This part carries the axles of a prosthetic hand, 1,000 a year, inside a soft cover where grease and some sweat occur. Positions are back and up from the finger pivot: thumb pivot (−48, −4), both on 5 mm axles; a 4 mm cross shaft at (−16.8, −24.9); a 5 mm stop pin at (−10.8, −7.3). All of these need support on both sides of a stack of digits 24.6 mm wide. On the little-finger side only, a 9 mm bearing at (−23.1, −11.3) and M2.5 screws at (−37.8, −26.5) and (−4.5, −31.6) locate the drive. The part stands on a post whose top is 45.5 mm below the finger pivot, on two M4 screws 15 mm apart and a 2 mm dowel. The middle of these screws lies 15.5 mm to the palm side of the finger pivot, and 5.5 mm to the little-finger side of the stack's middle. The part also carries the switch, on two M2 screws 14 mm apart, and lets its lead through. When the hand is forced open, the finger pivot takes 2.2 kN, 1.3 kN of it on the little-finger side.

Two supports in line and a foot between them make a U. I bend it from one 3 mm sheet: milling the same channel from a block would cost far more metal and time, and loose plates would have to be aligned. The blank is laser cut in annealed 6061-O, which bends at a 3 mm inside radius; in T4, this sheet would need about 1.5 times its thickness, 4.5 mm. The bent frame is solution treated and quenched, its cheeks are trued while still soft, and it is aged to T6 before any seat is reamed.

Bending is not accurate enough for shafts, so the seats are reamed through both cheeks in one pass after forming. The cheeks stand 25 mm apart inside, which leaves the digits 0.4 mm of play. With 1.3 kN on the far cheek, the finger axle presses on its seat with 1,300 / (5 × 3) = 87 MPa.

The stop pin's hole is blind in the near cheek, so the pin cannot pass through. The far cheek is left fuller over the bearing's seat and has two 10 mm lightening holes; the near one has a deeper saddle, cut in the blank.

The model, in FreeCAD:

```python
"""Frame. X runs to the back, Y to the little finger and Z up; the finger pivot is at x = 15.5, z = 105."""

import math
import FreeCAD as App
import Part
from FreeCAD import Vector

DOWEL_SLIP = 2.02
END_PLAY = 0.1
SECTOR_GEAR, CROSS_GEAR = (0.8, 64, -0.35), (0.8, 11, 0.35)
WHEEL_GEAR, CLUTCH_GEAR = (0.5, 48, -0.35), (0.5, 12, 0.35)


def pitch_r(gear):
    return gear[0] * gear[1] / 2


def polar(radius, angle, origin=(0, 0)):
    return origin[0] + radius * math.cos(math.radians(angle)), origin[1] + radius * math.sin(math.radians(angle))


FINGER_AT, THUMB_AT = (15.5, 105), (-32.5, 101)
CROSS_AT = polar(pitch_r(SECTOR_GEAR) + pitch_r(CROSS_GEAR), -124, FINGER_AT)
CLUTCH_AT = polar(pitch_r(WHEEL_GEAR) + pitch_r(CLUTCH_GEAR), 115, CROSS_AT)
SHEET, BEND_R = 3, 3
NEAR_Y, FAR_Y, FLOOR_Z = -26.5, 4.5, 59.5
MID_Y = (NEAR_Y + FAR_Y) / 2
FLOOR_X = (-15.5, 13.5)
CHEEK = [(FLOOR_X[1], FLOOR_Z, 0), (FLOOR_X[1], 71, 25), (20.5, 88, 15), (20.5, 110, 5), (10.5, 110, 5), (1, 100.5, 16),
         (-15, 98.5, 30), (-41, 108.5, 4.8), (-30, 83, 30), (FLOOR_X[0] - 1, 65.5, 0), (FLOOR_X[0], 64.5, 0), (FLOOR_X[0], FLOOR_Z, 0)]
FAR_CHEEK = [*CHEEK[:5], (2, 101.5, 16), (-20, 100.4, 30), *CHEEK[7:]]  # fuller over the needle bearing's seat
CHEEK_HOLES, CHEEK_HOLE_D = [(-5.5, 94.5), (9.5, 93.5), (-11.5, 74)], 5
FAR_HOLES, FAR_HOLE_D = [(-20.5, 89.5), (-12, 76.5)], 10  # lightening, under the drive
AXLE_D = 5
PIN_D = 4
STOP_R, STOP_ANGLE, STOP_D, STOP_L = 13, -146, 5, 30  # opening stop, borne by both cheeks; from the finger pivot
STOP_AT = polar(STOP_R, STOP_ANGLE, FINGER_AT)
CARRIER_SCREWS = [(-22.3, 78.5), (11, 73.4)]  # clear of the drive's wheels
FRAME_SCREWS, FRAME_DOWEL = [(-7.5, -5.5), (7.5, -5.5)], (0, -4)  # (x, y), in the middle of the floor's seat on the post
FLOOR_WIRE_AT, FLOOR_WIRE_D = (0, -16), 5.5
CLEAR = {2: 2.4, 2.5: 2.9, 4: 4.3}  # clearance holes
NEEDLE_BEARING_OD = 9
CLUTCH_SEAT = NEEDLE_BEARING_OD + 0.03
SWITCH_Y = -10.8
SWITCH_SCREW_X = 7
SWITCH_SCREWS = [(way * SWITCH_SCREW_X, SWITCH_Y - 0.6) for way in (-1, 1)]


def rounding(before, corner, after, radius):
    """Start, middle and end of the arc that rounds a corner."""
    back, on = (before - corner).normalize(), (after - corner).normalize()
    half = math.acos(max(-1, back.dot(on))) / 2
    reach = radius / math.tan(half)
    return corner + back * reach, corner + (back + on).normalize() * (radius * (1 / math.sin(half) - 1)), corner + on * reach


def outline(corners):
    """A face through corners (x, z, radius), in the middle of the frame."""
    points = [Vector(x, MID_Y, z) for x, z, _ in corners]
    arcs = [rounding(points[k - 1], p, points[(k + 1) % len(points)], corners[k][2]) if corners[k][2] else [p] for k, p in enumerate(points)]
    edges = []
    for k, arc in enumerate(arcs):
        edges.append(Part.LineSegment(arcs[k - 1][-1], arc[0]).toShape())
        if len(arc) == 3:
            edges.append(Part.Arc(*arc).toShape())
    return Part.Face(Part.Wire(edges))


def frame_channel(inset):
    length, bottom = 100, FLOOR_Z + inset
    channel = Part.makeBox(length, FAR_Y - NEAR_Y - 2 * inset, 80, Vector(-length / 2, NEAR_Y + inset, bottom))
    bends = [e for e in channel.Edges if abs(e.CenterOfMass.z - bottom) < 1e-3 and abs(e.Length - length) < 1e-3]
    return channel.makeFillet(BEND_R + SHEET - inset, bends)


def across(at, d, y, length):
    """A round piece at (x, z), from y toward the little finger."""
    return Part.makeCylinder(d / 2, length, Vector(at[0], y, at[1]), Vector(0, 1, 0))


def floor_hole(at, d):
    return Part.makeCylinder(d / 2, SHEET, Vector(at[0], at[1], FLOOR_Z))


width = FAR_Y - NEAR_Y
near_cheek = outline(CHEEK).extrude(Vector(0, -width, 0))
far_cheek = outline(FAR_CHEEK).extrude(Vector(0, width, 0))
frame = near_cheek.fuse(far_cheek).removeSplitter()
frame = frame.common(frame_channel(0)).cut(frame_channel(SHEET))

# through both cheeks
holes = [across(at, d, -2 * width, 4 * width) for at, d in ((FINGER_AT, AXLE_D), (THUMB_AT, AXLE_D), (CROSS_AT, PIN_D))]
# near cheek
holes += [across(at, CHEEK_HOLE_D, MID_Y - width, width) for at in CHEEK_HOLES]
# far cheek
for places, d in (([CLUTCH_AT], CLUTCH_SEAT), (CARRIER_SCREWS, 2.5), (FAR_HOLES, FAR_HOLE_D)):
    holes += [across(at, d, MID_Y, width) for at in places]
# blind in the near cheek
holes.append(across(STOP_AT, STOP_D, FAR_Y - STOP_L - END_PLAY, STOP_L + END_PLAY))
# floor
holes += [floor_hole(at, CLEAR[4]) for at in FRAME_SCREWS]
holes.append(floor_hole(FRAME_DOWEL, DOWEL_SLIP))
holes.append(floor_hole(FLOOR_WIRE_AT, FLOOR_WIRE_D))
holes += [floor_hole(at, 2) for at in SWITCH_SCREWS]

for hole in holes:
    frame = frame.cut(hole)

result = frame.removeSplitter()
Part.show(result)
```
